- Gives lift high in a flooded pool cleaner, so that it stays upright on the floor. At least 0.3 N is wanted from each piece.
- Datum: the shoulders of two plastic posts, 40 mm apart. Above the shoulders each post is 9.8 mm across, narrowing to 9.5 mm at 15 mm up, and ends at 16 mm.
- Free room over the shoulders: 100 mm along the row of posts, 25 mm across it and 27 mm high.
- It must stay on the posts when the cleaner is turned over, and be fitted by hand from above.
- Always wet in use: chlorinated or salted water, to 1 m depth.
- 200,000 a year.

Lift needs volume with almost no weight. A sealed hollow box would do it until its seam leaked, so I use closed-cell foam, expanded in a shut mould.

The block is 90 × 21 × 22 mm. Less its holes and taper it holds about 37 cm³, which displaces 0.36 N of water. The foam's own weight comes off that, so a light grade is needed to keep 0.3 N.

Two holes go right through. They are 9.5 mm at the bottom and narrow to 8.7 mm at the top. On the posts the foam is squeezed by 0.3 mm at the shoulder and about 0.6 mm at 15 mm up, so it grips without screws or glue and tightest near the post's end.

The sides taper by 1.5° to leave the mould, and the upper edges are rounded to 2 mm.

CAD program (build123d, mm):

```python
"""Trim float."""

import math
from build123d import *

DRAFT = 0.6
TRIM_FLOAT = (90, 21, 22)
TRIM_POST_X = 20
TRIM_POST_D = 9.5


def peg(d, start, end, draft=DRAFT):
    """A round boss or hole: d across at start, and wider by its draft toward end."""
    start, end = Vector(start), Vector(end)
    length, plane = (end - start).length, Plane(start, z_dir=end - start)
    return Solid.make_cone(d / 2, d / 2 + length * math.tan(math.radians(draft)), length, plane) if draft else Solid.make_cylinder(d / 2, length, plane)


def post(d, z0, z1, at=(0, 0), draft=DRAFT):
    return peg(d, (*at, z0), (*at, z1), draft)


with BuildPart() as block:
    with BuildSketch():
        RectangleRounded(*TRIM_FLOAT[:2], 4)
    extrude(amount=TRIM_FLOAT[2], taper=1.5)
    fillet(block.edges().group_by(Axis.Z)[-1], 2)
    add([post(TRIM_POST_D - 0.8, TRIM_FLOAT[2], 0, (side * TRIM_POST_X, 0), 1) for side in (-1, 1)], mode=Mode.SUBTRACT)

result = block.part
```
